A deck rises 90 mm on four round posts of 25.4 mm. Each post needs a stop on its lower end, which keeps it from being pulled out of its guide while the lift is disconnected, against 500 N by hand. On one post the stop also tells two inductive switches that the deck is down or up. All four are to be alike.

Datum is the post's lower end, on its axis. It has an M10 thread there, 24 deep. With the deck down, the guide's underside is 92 above; its bore is 32. The switches, M12, look at their post from the side with their faces 23.5 from the axis, and are centred 6 below the post's end in either end position. On stainless they are sure to 2.0 mm. Stay within 28 of the axis. Wet floors below; 160 a year.

Both jobs are done by a plain disc screwed under the post. Its diameter comes from the switches: at 44 mm the rim is 1.5 from their faces, inside the 2.0 they can be trusted for. The collar's 0.5 mm of play on its screw can use up that margin alone, so the gap must be set on the vehicle.

The same 44 mm overlaps the guide's 32 bore by 6 all round, so the post cannot pass. At full stroke the collar still has 2 mm to the guide, and does not touch in normal use.

It is 9.53 thick, which puts the switches' centre line on its rim. An 11 mm hole takes the M10 screw. Laser-cut 304, tumbled and passivated, withstands the damp without a coating that could chip.

The part in CadQuery (millimetres):

```python
"""Stop collar. The origin is on its lower face; the upper face, z = WEB_T, lies against the post's lower end."""

import cadquery as cq

WEB_T = 9.53
COLLAR_D = 44
CLEAR = {3: 3.4, 4: 4.5, 5: 5.5, 6: 6.6, 8: 9, 10: 11}

collar = (
    cq.Workplane("XY")
    .circle(COLLAR_D / 2)
    .circle(CLEAR[10] / 2)
    .extrude(WEB_T)
)

result = collar
```
